Six transistors of a motor controller give off about 3 W in steady flight, out in a propeller's downwash at up to 40 °C air, and need a cooler that also protects them. Take as datum the top of the soft thermal pad on them, 14 × 18 mm, its middle 3.9 mm along the board from the cooler's centre. The board is 19.6 mm wide, with its top 1.5 mm below the datum. Live terminals rise above the pad from 15.5 mm either way along the board, and a capacitor's live legs from 15.3 mm at the end farther from the pad. Under the board a plastic carrier offers flat sides 20 mm apart, each with room for 2 mm thread-forming screws ±10.5 mm along and 6.9 mm below the datum; the cooler must be held to it, so that shaking neither shifts it onto the terminals nor frees the board. Make 1,600 a year.

A channel section does the whole job, so the part is extruded in 6063-T6, sawn to length, milled and anodised; 1,600 a year use only 45 m of profile.

The 2.5 mm web lies on the thermal pad. Two 1.2 mm skirts reach 9.9 mm down past the board, 20 mm apart inside, and lie against the carrier's sides. Four countersunk 2.2 mm holes in them fix the sink in every direction. The countersink is 0.8 mm deep, so it stays within the skirt, and 1.1 mm of metal remains below each head.

At 28 mm long the sink ends 1.5 mm short of the live terminals and 1.3 mm short of the capacitor's legs.

Web and skirts offer 1,320 mm² to the air. At an assumed 50 W/m²K in the downwash, 3 W warms it by 3/(50 × 0.00132) = 45 K, to be tested. Grooves 0.6 mm deep in the top add a little surface.

CAD program (CadQuery, mm):

```python
"""Heat sink. z = 0 is the face that lies on the thermal pad. The skirts straddle the board and are screwed to the plastic carrier: that keeps the sink off the terminals, and the board on the carrier."""

import math
import cadquery as cq

M2_CLEAR = 2.2
M2_SUNK_HEAD = 3.8
BOARD_T = 1.6
ESC_Z = 6.2
ESC_TOP = ESC_Z + BOARD_T
FET = (6, 5, 1)
SINK_L, SINK_W, SINK_T, SINK_SKIRT, SINK_WALL, THERMAL_PAD = 28, 22.4, 2.5, 9.9, 1.2, (14, 18, 0.5)
SINK_Z = ESC_TOP + FET[2] + THERMAL_PAD[2]
SINK_SCREW_X = 10.5
SINK_SCREW_Z = 2.4
GROOVE_W, GROOVE_DEPTH, GROOVE_PITCH, GROOVE_FIELD, GROOVE_ISLAND = 1, 0.6, 1.9, (12.7, 9.3), (4.8, 3.6)
ON_FLOOR = (True, True, False)


def sink_grooves():
    """Centre lines of the heat sink's grooves: nested chevrons along the sides, a comb at each end."""
    (end, side), (x0, y0), lines = GROOVE_FIELD, GROOVE_ISLAND, []
    for k in range(3):
        x, y = x0 - k * GROOVE_PITCH * math.tan(math.pi / 8), y0 + k * GROOVE_PITCH
        lines += [[(-x - side + y, s * side), (-x, s * y), (x, s * y), (x + side - y, s * side)] for s in (1, -1)]
    for k in range(-3, 4):
        y = k * GROOVE_PITCH
        x = x0 + max(abs(y) - y0, 0) + GROOVE_PITCH * math.sqrt(2)
        lines += [[(s * x, y), (s * end, y)] for s in (1, -1)]
    return lines


def sink_screws(y, z):
    """Their places on both flanks, with z pointing outward."""
    return [cq.Plane((x, side * y, z), (1, 0, 0), (0, side, 0)) for side in (1, -1) for x in (SINK_SCREW_X, -SINK_SCREW_X)]


floor = cq.Workplane("XY", origin=(0, 0, -SINK_SKIRT))
sink = floor.box(SINK_L, SINK_W, SINK_SKIRT + SINK_T, centered=ON_FLOOR)
sink = sink.cut(floor.box(SINK_L, SINK_W - 2 * SINK_WALL, SINK_SKIRT, centered=ON_FLOOR))

grooves = cq.Sketch()
for line in sink_grooves():
    for a, b in zip(line, line[1:]):
        angle = math.degrees(math.atan2(b[1] - a[1], b[0] - a[0]))
        grooves = grooves.push([((a[0] + b[0]) / 2, (a[1] + b[1]) / 2)]).slot(math.dist(a, b), GROOVE_W, angle).reset()
grooves = grooves.clean()
sink = sink.cut(cq.Workplane("XY", origin=(0, 0, SINK_T)).placeSketch(grooves).extrude(-GROOVE_DEPTH))

for plane in sink_screws(SINK_W / 2, SINK_SCREW_Z - SINK_Z):
    sink = sink.copyWorkplane(cq.Workplane(plane)).cskHole(M2_CLEAR, M2_SUNK_HEAD, 90, depth=SINK_WALL)

result = sink
```
